We need the gear on the motor that turns a welding robot about its upright axis. It drives an 88-tooth spur gear of module 2, 20° pressure angle, whose axis lies 110 mm away.

Measure from the shoulder of the motor shaft. The shaft is 22 mm in diameter and 23 long, with a 6 mm parallel key from 1 to 22 and an M8 thread in its end. The big gear's teeth lie from 6 to 24.

Peak torque is 20 N m, with many reversals, at up to 3,900 rpm in grease. The two gear seats are machined from opposite sides of a casting, so allow 0.12 mm of backlash. The gear goes in on the motor's shaft, through a 56 mm bore. We build 400 robots a year, one gear in each.

The centre distance settles the teeth: 2 x 110 / 2 - 88 = 22. That gives a ratio of 4 and needs no profile shift against undercut. The tip diameter is 48, which passes the 56 bore.

The gear is 24 long. It covers the whole face of its mate and stands 1 mm past the shaft's end, so a washer under the M8 screw clamps the gear and not the shaft.

At 20 N m the teeth carry 20 / 0.022 = 910 N. The key's straight 15 mm, 2.5 proud, sees 20,000 / 11 / (15 x 2.5) = 48 MPa. At least 5 mm of metal is left between keyway and tooth root.

Constant reversals call for hard flanks on a tough core, so it is 16MnCr5: turned, hobbed, broached, carburised and ground. The teeth are thinned for this gear's half of the backlash. A plain cylinder without a hub is enough.

The model, in build123d:

```python
"""J1 pinion."""

import math
from typing import NamedTuple
from build123d import *

Z = Vector(0, 0, 1)


def polar(radius, angle, centre=(0, 0)):
    return centre[0] + radius * math.cos(math.radians(angle)), centre[1] + radius * math.sin(math.radians(angle))


def oblong(u0, u1, v0, v1, radius=0):
    """Corners (u, v, radius) of a rectangle."""
    return [(u0, v0, radius), (u1, v0, radius), (u1, v1, radius), (u0, v1, radius)]


class Servo(NamedTuple):
    frame: float
    stator: float
    brake: float
    cap: float
    pilot: float
    pcd: float
    screw: float
    flange: float
    shaft: float
    shoulder: float
    tip: float
    end_screw: float
    socket: float
    plug: float


class Teeth(NamedTuple):
    module: float
    count: int
    start: float
    end: float
    shift: float = 0


KEY = {10: (3, 1.8, 1.4), 11: (4, 2.5, 1.8), 12: (4, 2.5, 1.8), 19: (6, 3.5, 2.8), 22: (6, 3.5, 2.8), 55: (6, 3.5, 2.8)}  # DIN 6885: width, depth in shaft and in hub; the hollow 55 takes a light key
LEAD_IN = 0.5
BACKLASH = 0.04
COARSE_BACKLASH = 0.12  # of J1's spur pair, whose seats are cut from opposite sides of the turret
LARGE = Servo(130, 150, 40, 32, 110, 145, 8, 14, 22, 22, 45, 8, 36, 32.5)
CENTRE_GEAR, J1_PINION = Teeth(2, 88, 8, 26), Teeth(2, 22, 0, 24)


def outline(corners):
    """A sketch through corners (u, v) or (u, v, radius)."""
    points = [c[:2] for c in corners]
    clockwise = sum(a[0] * b[1] - a[1] * b[0] for a, b in zip(points, points[1:] + points[:1])) < 0
    with BuildSketch() as sketch:
        Polygon(*(points[::-1] if clockwise else points), align=None)
        for u, v, *radius in corners:
            if any(radius):
                fillet(sketch.vertices().sort_by_distance((u, v, 0))[0], radius[0])
    return sketch.sketch


def spun(corners, plane=Plane.XY, mode=Mode.ADD):
    """A revolve of corners (r, z) about the plane's z."""
    revolve(plane * (Plane.XZ * outline(corners)), Axis(plane.origin, plane.z_dir), mode=mode)


def contour(steps, inside=False):
    """The (r, z) line along steps (d, from, to), with a lead-in on every edge that stands out."""
    line, way = [], 1 if inside else -1
    for k, (d, start, end) in enumerate(steps):
        broken = [not 0 <= n < len(steps) or way * (steps[n][0] - d) > 4 * LEAD_IN for n in (k - 1, k + 1)]
        line += [(d / 2 + way * LEAD_IN, start), (d / 2, start + LEAD_IN)] if broken[0] else [(d / 2, start)]
        line += [(d / 2, end - LEAD_IN), (d / 2 + way * LEAD_IN, end)] if broken[1] else [(d / 2, end)]
    return line


def turned(outside, bore=(), plane=Plane.XY):
    """A stepped round; a bore that starts above its foot is blind."""
    foot, top = outside[0][1], outside[-1][2]
    inner = contour(bore, True) if bore else [(0, foot), (0, top)]
    if bore and bore[0][1] > foot:
        inner = [(0, foot), (0, bore[0][1]), (bore[0][0] / 2, bore[0][1])] + inner[2:]
    spun(contour(outside) + inner[::-1], plane)


def slab(plane, corners, start, end, mode=Mode.ADD):
    extrude(plane.offset(start) * outline(corners), end - start, mode=mode)


def tip_d(teeth):
    return teeth.module * (teeth.count + 2 + 2 * teeth.shift)


def backlash(module):
    return COARSE_BACKLASH if module >= CENTRE_GEAR.module else BACKLASH


def tooth_gap(module, count, shift=0):
    """(radius, half angle) at three points up a gap's flank: a 20 degree involute with half of the pair's backlash."""
    pitch_r = module * count / 2
    base_r = pitch_r * math.cos(math.radians(20))
    involute = lambda r: math.tan(math.acos(base_r / r)) - math.acos(base_r / r)
    half = (math.pi * module - 4 * shift * module * math.tan(math.radians(20)) + backlash(module)) / 4 / pitch_r - involute(pitch_r)
    middle = pitch_r + shift * module
    return [(r, math.degrees(half + involute(r))) for r in (max(base_r, middle - 1.25 * module), middle, middle + 1.25 * module)]


def gap_face(teeth):
    """The gap between two spur teeth, on +x."""
    flank, root_r = tooth_gap(teeth.module, teeth.count, teeth.shift), teeth.module * (teeth.count / 2 + teeth.shift - 1.25)
    left, right = ([polar(r, way * angle) for r, angle in flank] for way in (1, -1))
    floor = [polar(root_r, way * flank[0][1]) for way in (1, -1)] if root_r < flank[0][0] - 0.01 else []
    with BuildSketch(mode=Mode.PRIVATE) as gap:
        with BuildLine():
            ThreePointArc(*left)
            ThreePointArc(*right)
            Line(left[2], right[2])
            Polyline(left[0], *floor, right[0])
        make_face()
    return gap.sketch.face()


def gap_faces(teeth, z):
    gap = Pos(0, 0, z) * gap_face(teeth)
    return [gap.rotate(Axis.Z, (k + 0.5) * 360 / teeth.count) for k in range(teeth.count)]


def toothed(teeth):
    """Cuts spur teeth; one stands on +x."""
    extrude(gap_faces(teeth, teeth.start), teeth.end - teeth.start, dir=Z, mode=Mode.SUBTRACT)


def keyway(d, start, end):
    """A hub's keyway, on +x."""
    width, _, depth = KEY[d]
    slab(Plane.XY, oblong(0, d / 2 + depth, -width / 2, width / 2), start, end, Mode.SUBTRACT)


def gear_shape(teeth, bore):
    return [(tip_d(teeth), 0, teeth.end)], [(bore, 0, teeth.end)]


teeth = J1_PINION
shape = gear_shape(J1_PINION, LARGE.shaft)

with BuildPart() as gear:
    turned(*shape)
    toothed(teeth)
    keyway(*shape[1][0])

result = gear.part
```
